Design the guard that keeps fingers and knocks off the right-hand shoulder bearing of a classroom robot arm, seen from the front. It fixes to the turret's front plate at one M3 thread, which is the origin here, x right and z up, in mm. A strut with a flat top at z = −4 lies below it from x = −32 to 8.5, and the strut's thin curved arm ends at (27.5, −5.5). The bearing's axis runs along x at z = −3.5, 9.5 mm behind the front plate's face, and its wall and screw head lie between x = 12 and 17. Parts of the moving arm sweep past outside a radius of 22.6 mm from that axis. It sees only light knocks, indoors, and 300 are made each year.

Only light knocks reach this guard, so 3 mm acrylic is enough, and laser cutting gives the outline without a tool.

One screw holds it. Alone, that would let the frame turn, so its foot is 13 mm wide and stands on the strut's flat top.

From the foot it spreads to the right as one closed sheet in front of the bearing. Its far corner ends 0.2 mm above the tip of the strut's arm, and the slot between sheet and arm is at most 4.8 mm wide. A hoop with an open middle would stop knocks but not fingers: level with the bearing it would be 13.5 mm wide, and a child's fingertip would get in from the front. Cut from clear acrylic, the closed sheet still shows the bearing. That shuts out fingers from the front only. From the right they would still reach the screw head, so a cheek of the same sheet stands back from the guard, tabbed into it and cemented, with its inner face at x = 17.5. The tab's slot is 0.3 mm wider than the sheet, whose thickness strays, so the cement must be one that fills gaps. From z = −7 to 10 and 20 mm deep, it covers the screw head, passes above the strut's arm and stays inside the sweep: its farthest corner is √(13.5² + 10.5²) = 17.1 mm from the axis. Above the bearing the way must stay open, because the arm itself comes down to it there, and a fingertip can still get in: the need is not fully met, and the arm's supply must be off whenever hands come near.

The moving arm sets the height. The frame's front face is 12.5 mm ahead of the shoulder axis, and its top edge at most 18.4 mm above it: √(12.5² + 18.4²) = 22.2 mm, which passes inside the sweep by about 0.4 mm.

CAD program (build123d, mm):

```python
"""Side frame, of clear acrylic. It stands on the strut, and closes the front of the right-hand shoulder bearing down to the strut's curved arm. Its cheek covers the bearing's side.

Seen from the front, x is right and y is up (the brief's z). The brief's origin, the M3 thread, lies at FRAME_SCREW.
The front plate's face is at z = 0 here, and the frame's thickness runs forward from it, the cheek back.
"""

from build123d import *

T = 3  # every plate
CLEAR_D = 3.2  # an M3 screw passes or turns
FIT = 0.3  # of the cheek's tab in its slot: the sheet's thickness strays by 0.24
STRUT_Z = (39.5, 48.5)
STRUT_END = 7
FRAME_SCREW = (-1.5, 52.5)
FRAME = [(-6, STRUT_Z[1]), (STRUT_END, STRUT_Z[1]), (22, 47.5), (26, 47.2), (27, 50, 1), (21, 66.5, 3), (-2.5, 67.5, 2),
         (-2.5, 60, 2), (-6, 58, 2)]
CHEEK_X, CHEEK_TAB = 16, (51, 61)  # the cheek's inner face, and the lower and upper end of its tab
CHEEK = [(45.5, -20), (62.5, -20), (62.5, 0), (CHEEK_TAB[1], 0), (CHEEK_TAB[1], T), (CHEEK_TAB[0], T), (CHEEK_TAB[0], 0), (45.5, 0)]  # up, and forward


def outline(*corners):
    """A polygon through corners (x, y), or (x, y, radius) where they are rounded."""
    face = Face(Wire.make_polygon([c[:2] for c in corners]))
    for x, y, r in (c for c in corners if len(c) == 3):
        face = face.fillet_2d(r, [face.vertices().sort_by_distance((x, y, 0))[0]])
    BaseSketchObject(face if face.normal_at().Z > 0 else -face)


def holes(d, *places):
    with Locations(*places):
        Circle(d / 2, mode=Mode.SUBTRACT)


with BuildPart() as frame:
    with BuildSketch():
        outline(*FRAME)
        holes(CLEAR_D, FRAME_SCREW)
        with Locations((CHEEK_X + T / 2, sum(CHEEK_TAB) / 2)):  # the slot for the cheek's tab
            Rectangle(T + FIT, CHEEK_TAB[1] - CHEEK_TAB[0] + FIT, mode=Mode.SUBTRACT)
    extrude(amount=T)
    with BuildSketch(Plane.YZ.offset(CHEEK_X)):  # the cheek, cut from the same sheet and cemented in
        outline(*CHEEK)
    extrude(amount=T)

result = frame.part
```
